This part joins a gearmotor, a wheel bearing and the side of a mower's plastic housing. Measure outward from the gearmotor's face.

- Gearmotor: 42 mm across, pilot 22 × 2 mm, four M3 threads on a 28 mm circle
- Housing: a 48.1 mm hole whose outer seat is at 10 mm; four 4.8 mm screws at the corners of a 52 mm square
- Bearing: 40 mm outside, from 17.5 to 35 mm
- Shaft seal: 40 mm outside, 7 mm wide, beyond the bearing
- Wheel: its turning hub starts at 47 mm

The tyre's middle is at 54 mm and brings up to 300 N across the axis. Peak motor torque is 9 N m. The whole must come off outward, and water must not enter the housing. Yearly need: 6,000.

Bearing and motor must share one axis, and plastic would creep under the bearing. At 6,000 a year a die casting in A380 pays. The bearing seat, its circlip groove and the motor's pilot are then cut in one set-up.

The 66 mm square flange is 6 mm thick and seats on the housing from outside. The tyre's load tips it with 300 × 44 = 13 N m. About the flange's upper edge, the two lower screws take 13,200 / (2 × 59) = 112 N each when the ground pushes the wheel up. Crossed ribs tie the flange to the barrel, and a groove in its inner face takes an O-ring.

The motor bolts to a 4 mm floor. Between floor and bearing is a 35 mm chamber, wide enough for the heads of the M3 screws.

The barrel is 48 mm across at its end, which leaves 4 mm round the 40 mm seat. It stops at 45.5 mm, short of the wheel.

The part in build123d (millimetres):

```python
"""Motor mount."""

import math
from build123d import *

CUT = Mode.SUBTRACT
DRAFT = 1.5
RIB_DRAFT = 0.6
CLEAR_M3 = 3.4
CLEAR_M5 = 5.5
RING_GROOVE, RING_DEPTH = 2.8, 1.5  # for 2 mm O-rings in a face
FLANGE_T = 6
MOUNT_BORE, MOUNT_PILOT, MOUNT_FLOOR, MOUNT_END = 40.01, 22.03, 4, 45.5  # 40 H7, for a 3203 and a seal 17 x 40 x 7
MOUNT_COLLAR, MOUNT_FLANGE, MOUNT_SCREW, MOUNT_RING = 10, 66, 26, 50
GEARMOTOR_PCD = 28
WHEEL_BEARING_Z = 17.5
WHEEL_BEARING_W = 17.5
BEARING_END = WHEEL_BEARING_Z + WHEEL_BEARING_W
MOUNT_CLIP = (42.5, BEARING_END, BEARING_END + 1.85)
EDGE, STOCK = 0.5, 0.6  # chamfer on turned corners; what a cored bore is under its size


def hand_of(points):
    """1 if the outline runs counter-clockwise, else -1."""
    return 1 if sum(a[0] * b[1] - a[1] * b[0] for a, b in zip(points, points[1:] + points[:1])) > 0 else -1


def outline(points, plane=Plane.XZ):
    """A closed sketch through (u, v) or (u, v, corner radius)."""
    with BuildSketch(plane) as sketch:
        Polygon(*[p[:2] for p in points[::hand_of(points)]], align=None)
        for u, v, radius in (p for p in points if len(p) > 2 and p[2]):
            fillet(sketch.vertices().sort_by_distance((u, v, 0))[0], radius)
    return sketch.sketch


def across(half):
    """A whole outline from its half at u > 0."""
    return [*half, *[(-p[0], *p[1:]) for p in half[::-1]]]


def oblong(u0, u1, v0, v1, radius=0):
    return [(u0, v0, radius), (u1, v0, radius), (u1, v1, radius), (u0, v1, radius)]


def square(side, radius=0, u=0, v=0):
    return oblong(u - side / 2, u + side / 2, v - side / 2, v + side / 2, radius)


def pairs(*spots):
    """Each spot on the left and on the right."""
    return [(x, side * y, *rest) for x, y, *rest in spots for side in (-1, 1)]


def ring_of(diameter, count, first=0, x=0):
    turns = [math.radians(first + 360 * k / count) for k in range(count)]
    return [(x + diameter / 2 * math.cos(a), diameter / 2 * math.sin(a)) for a in turns]


def lean(height, angle):
    return height * math.tan(math.radians(angle))


def slab(points, start, end, angle=DRAFT, plane=Plane.XY, mode=Mode.ADD):
    """The outline at start, extruded to end and narrowing by its draft."""
    way = math.copysign(1, end - start)
    with BuildPart() as block:
        extrude(outline([(u, way * v, *radius) for u, v, *radius in points], Plane.XY), abs(end - start))
        if angle:
            draft(block.faces().sort_by(Axis.Z)[1:-1], Plane.XY, angle)
    return add(Plane(plane.offset(start).origin, plane.x_dir, plane.z_dir * way) * block.part, mode=mode)


def posts(spots, root, tip, diameter, angle=RIB_DRAFT, plane=Plane.XY, mode=Mode.ADD):
    """Round bosses (or holes) from root to tip, with their diameter at the tip."""
    height, way = abs(tip - root), 0 if tip > root else 180
    with Locations(*[plane.location * Location((u, v, root), (way, 0, 0)) for u, v in spots]):
        if angle:
            return Cone(diameter / 2 + lean(height, angle), diameter / 2, height, align=(Align.CENTER, Align.CENTER, Align.MIN), mode=mode)
        return Cylinder(diameter / 2, height, align=(Align.CENTER, Align.CENTER, Align.MIN), mode=mode)


def holes(spots, start, end, diameter, angle=0, plane=Plane.XY):
    return posts(spots, start, end, diameter, angle, plane, CUT)


def spun(points, mode=Mode.ADD, x=0):
    """The (radius, z) outline revolved about the upright axis at x."""
    return revolve(outline(points, Plane.XZ.shift_origin((x, 0, 0))), Axis((x, 0, 0), (0, 0, 1)), mode=mode)


def groove(inner, outer, z0, z1, x=0):
    return spun(oblong(inner / 2, outer / 2, z0, z1), CUT, x)


AXIS = [(0, 0)]
MOUNT_SCREWS = across(pairs((MOUNT_SCREW, MOUNT_SCREW)))


def mount_casting():
    """z runs outward from the gearmotor's face."""
    face = MOUNT_COLLAR + FLANGE_T
    with BuildPart() as mount:
        slab(square(MOUNT_FLANGE, 7), MOUNT_COLLAR, face, 2)
        spun([(0, 0), (21.4, 0), (21.55, -3), (23.7, -3), (23.95, MOUNT_COLLAR), (0, MOUNT_COLLAR)])
        posts(AXIS, face, MOUNT_END, 48, 1)
        for turn in (0, 90):
            slab(oblong(-31, 31, -1.8, 1.8), face, face + 14, 2, Plane.XY.rotated((0, 0, turn)))
        groove(MOUNT_RING, MOUNT_RING + 2 * RING_GROOVE, MOUNT_COLLAR, MOUNT_COLLAR + RING_DEPTH)
        holes(AXIS, WHEEL_BEARING_Z, MOUNT_FLOOR, 35, DRAFT)
        holes(AXIS, MOUNT_END, WHEEL_BEARING_Z, MOUNT_BORE - 3 * STOCK, 1.2)
        holes(AXIS, 0, MOUNT_FLOOR, MOUNT_PILOT - 1.5 * STOCK, 2)
        holes(ring_of(GEARMOTOR_PCD, 4, 45), 0, MOUNT_FLOOR, CLEAR_M3, 2)
        holes(MOUNT_SCREWS, face, MOUNT_COLLAR, CLEAR_M5, 2)
    return mount.part


with BuildPart() as mount:
    add(mount_casting())
    holes(AXIS, MOUNT_END, WHEEL_BEARING_Z, MOUNT_BORE)
    holes(AXIS, MOUNT_END, MOUNT_END - EDGE, MOUNT_BORE, 45)
    holes(AXIS, *MOUNT_CLIP[1:], MOUNT_CLIP[0])
    holes(AXIS, 0, MOUNT_FLOOR, MOUNT_PILOT)

result = mount.part
```
